Between the two links of a laboratory electrode arm sits an elbow that must always keep the same attitude. Its two main pivots, for 3.97 mm bolts, are 36 mm apart on a line rising 36° forward. Two levelling rods, 2.66 mm thick, turn on 3 mm dowels 12 mm long, 10 mm from the main pivots: level and forward of the lower one, and 85° below level from the upper one. The links' cheeks are 14.0 mm apart inside and 34 mm deep, and a 25 x 0.8 mm friction washer goes on each side of each joint. The upper link must stop at 48° above level and 38° below. A 3 mm web closes its channel underneath: the web's inner face lies 14 mm below the link's centre line and begins 12.1 mm out from the pivot. Knobs squeeze each joint with up to 90 N, and the lower rod loads its dowel with about 100 N. Yearly volume is 5,000.

The squeeze never lets up, so creep rules out ABS; nylon would swell and tighten the pivots. I mould the elbow in PBT with 30% glass and ream all four pivots in one jig, since their spacing sets the electrode's angle.

It is 13 mm wide with ends of 15.5 mm radius. Recesses 0.3 mm deep hold the washers while the links go on: 13 - 0.6 + 1.6 = 14.0 mm, the width between the cheeks. The dowels end 0.2 mm below the washers.

The inside is hollow and open below, so the rods can swing in it and one slide can core it. Two 1.9 mm ribs beside each bolt carry the squeeze across the hollow. The lower dowel presses on each side wall with 50 N over about 7 mm², or 7 MPa. A shoulder at the upper pivot meets the link's web at 48° up, and the flat underside meets the web's end at 38° down.

The model, in build123d:

```python
"""Elbow. The origin is on the lower main pivot's axis, midway across; x runs to the upper one, so in use the part is tilted up by 36°."""

from math import copysign, cos, radians, sin
from build123d import *

WALL = 2.5
NECK = 13
FORK_GAP = 7.4
LINK_R = 17
LINK_WIDTH = 20
LINK_WALL = 3
UPPER_RANGE = (-38, 48)
ELBOW, ELBOW_ANGLE, ELBOW_R = 36, 36, 15.5
ROD_OFFSET, LOWER_ROD_ANGLE, UPPER_ROD_ANGLE = 10, 0, -85
PIN = 4
ROD_PIN = 3
ROD_GRIP = 0.02
FRICTION_WASHER = (25, 0.8, 4.3)
WASHER_SINK = 0.3
CUT, COMMON = Mode.SUBTRACT, Mode.INTERSECT
polar = lambda r, angle: Vector(r * cos(radians(angle)), 0, r * sin(radians(angle)))
ROD_HOLE = ROD_PIN - ROD_GRIP
ELBOW_HOLES = [hole for x, angle in ((0, LOWER_ROD_ANGLE), (ELBOW, UPPER_ROD_ANGLE))
               for hole in ((Vector(x, 0, 0), PIN), (polar(ROD_OFFSET, angle - ELBOW_ANGLE) + (x, 0, 0), ROD_HOLE))]


def prism(plan, z0, z1, spots=((0, 0),), taper=0, mode=Mode.ADD):
    """A sketch at z0, extruded to z1, narrowed by the draft angle and copied to each spot."""
    with BuildPart() as block:
        extrude(plan, z1 - z0)
        if taper:
            draft([face for face in block.faces() if abs(face.normal_at().Z) < 0.5], Plane.XY, taper if z1 > z0 else -taper)
    with Locations(*[(x, y, z0) for x, y in spots]):
        add(block.part, mode=mode)


def slab(size, corner, z0, z1, *args, **more):
    """Blocks or pockets, with round corners if a radius is given."""
    with BuildSketch() as plan:
        RectangleRounded(*size[:2], corner) if corner else Rectangle(*size[:2])
    prism(plan.sketch, z0, z1, *args, **more)


def cross_holes(spots, d, y0, y1):
    """Holes along y."""
    with Locations(*[Vector(spot) + (0, (y0 + y1) / 2, 0) for spot in spots]):
        Cylinder(d / 2, abs(y1 - y0), rotation=(90, 0, 0), mode=CUT)


def horn(pivot, angle, back):
    """A stop inside a link's channel: the web lies flat on it when the link points at this angle."""
    root = pivot + polar(LINK_R - LINK_WALL, angle - 90)
    corners = pivot, root, root + polar(19, angle), root + polar(19, angle) + polar(2, angle + 90), pivot + back
    Polygon(*[(corner.X, corner.Z) for corner in corners], align=None)


def ream(holes):
    """The pivots: (spot, diameter), right through, or outward from a spot that lies to one side."""
    for spot, d in holes:
        cross_holes([(spot.X, 0, spot.Z)], d, spot.Y or -LINK_WIDTH, copysign(LINK_WIDTH, spot.Y))


def elbow_room():
    """The elbow's hollow, open below for the rods. Two ribs beside each bolt bear the knob's squeeze."""
    r = ELBOW_R - WALL
    with BuildPart() as room:
        with BuildSketch(Plane.XZ):
            with Locations((ELBOW / 2, 0)):
                SlotCenterToCenter(ELBOW, 2 * r)
                Rectangle(ELBOW + 60, 40, align=(Align.CENTER, Align.MAX))
        extrude(amount=NECK, both=True)
        slab((ELBOW + 70, FORK_GAP + 0.6), 0, -40, r + 1, [(ELBOW / 2, 0)], taper=0.5, mode=COMMON)
        slab((1.9, NECK), 0, ELBOW_R, -2, [(x + s, 0) for x in (0, ELBOW) for s in (-3.2, 3.2)], taper=0.5, mode=CUT)
    return room.part


holes = ELBOW_HOLES

with BuildPart() as elbow:
    with BuildSketch(Plane.XZ):
        with Locations((ELBOW / 2, 0)):
            SlotCenterToCenter(ELBOW, 2 * ELBOW_R)
    extrude(amount=NECK / 2, both=True, taper=0.5)
    with BuildSketch(Plane.XZ):
        horn(Vector(ELBOW, 0, 0), UPPER_RANGE[1] - ELBOW_ANGLE, polar(ELBOW_R - 1, 0))
    extrude(amount=NECK / 2, both=True)
    add(elbow_room(), mode=CUT)
    for way in (-1, 1):  # recesses hold the friction washers while the links go on
        cross_holes([(0, 0, 0), (ELBOW, 0, 0)], FRICTION_WASHER[0] + 0.2, way * (NECK / 2 - WASHER_SINK), way * NECK)
    ream(holes)

result = elbow.part
```
